Four saddles join the long sides of a shuttle's roller deck to its cross tubes. A tube is 69.85 mm square and ends 631 mm from the car's centreline. The deck side has a flange that lies flat above the tube, reaching from at least 546 mm to 609 mm out, with M10 bolts 567 mm from the centreline and 78 mm to each side of the tube's axis. At two of the four places a bracket plate, 188 mm wide, rises against the deck side between 609 and 615 mm. Each joint carries 9.2 kN downward or 2.6 kN upward, depending on where the pallet stands. It is a dry indoor machine, and 160 saddles are needed a year.

Downward load should go straight into the tube, so the saddle's top leg simply lies between flange and tube. The upward load is what it must hold, through two bolts that stand beside the tube.

I laser-cut and fold an angle from 4.76 mm S235 and weld it to the tube. The top leg is 210 × 120 mm. Each bolt lifts with 1.3 kN, 43 mm from the tube's side, and the 101 mm that remain of the leg there see about 146 MPa. A second leg, hanging 85 mm down at the inner edge, stiffens it further. It is cut away over 71 mm, so that the saddle drops over the tube with 0.5 mm of play on each side.

The outer edge has a notch 189 mm wide for the bracket plate. All four saddles get it, so there is one part to cut. The hanging leg's lower corners are cut off at a slant.

The part in CadQuery (millimetres):

```python
"""Saddle. Straddles a cross tube and carries a deck side."""

import cadquery as cq

T2 = 1.9
T3 = 3.04
T5 = 4.76
T6 = 6.35
T10 = 9.53
BEND_R = {T2: T2, T3: T3, T5: T5, T6: 9, T10: 15}  # inside
CLEAR = {3: 3.4, 4: 4.5, 5: 5.5, 6: 6.6, 8: 9, 10: 11, 12: 13.5, 14: 15.5, 24: 26}  # ISO 273 holes
DECK_IN = 604
DECK_Z = 485
DECK_OUT = DECK_IN + T5
TUBE_W = 69.85
TUBE_TOP = DECK_Z - T5
TUBE_PLAY = 0.5
SADDLE_W, SADDLE_Y, SADDLE_H, SADDLE_BOLT_X, SADDLE_BOLT_Y = 210, 495, 85, 78, 567
BRACKET_OUTLINE = ((147, 611), (147, 568), (94, 515), (94, 450), (38, 394))  # half of it, from the top
BOTH = (-1, 1)

tube, edge, bracket = TUBE_W / 2 + TUBE_PLAY, DECK_OUT + T6, BRACKET_OUTLINE[2][0] + TUBE_PLAY
bend = T5 + BEND_R[T5]  # outside

tube_notch = (
    cq.Workplane("XY", origin=(0, SADDLE_Y, DECK_Z - SADDLE_H))
    .box(2 * tube, 2 * T5 + 3, SADDLE_H, centered=(True, False, False))
)
bracket_notch = (
    cq.Workplane("XY", origin=(0, DECK_OUT, TUBE_TOP))
    .box(2 * bracket, edge - DECK_OUT, T5, centered=(True, False, False))
)

saddle = (
    cq.Workplane("YZ")
    .moveTo(edge, DECK_Z)
    .lineTo(SADDLE_Y + bend, DECK_Z)
    .tangentArcPoint((SADDLE_Y, DECK_Z - bend), relative=False)
    .lineTo(SADDLE_Y, DECK_Z - SADDLE_H)
    .lineTo(SADDLE_Y + T5, DECK_Z - SADDLE_H)
    .lineTo(SADDLE_Y + T5, DECK_Z - bend)
    .tangentArcPoint((SADDLE_Y + bend, TUBE_TOP), relative=False)
    .lineTo(edge, TUBE_TOP)
    .close()
    .extrude(SADDLE_W / 2, both=True)
    .faces("<Z").edges("<X or >X").chamfer(50)
    .cut(tube_notch)
    .cut(bracket_notch)
    .faces(">Z").workplane(origin=(0, 0, DECK_Z))
    .pushPoints([(s * SADDLE_BOLT_X, SADDLE_BOLT_Y) for s in BOTH])
    .hole(CLEAR[10])
)

result = saddle
```
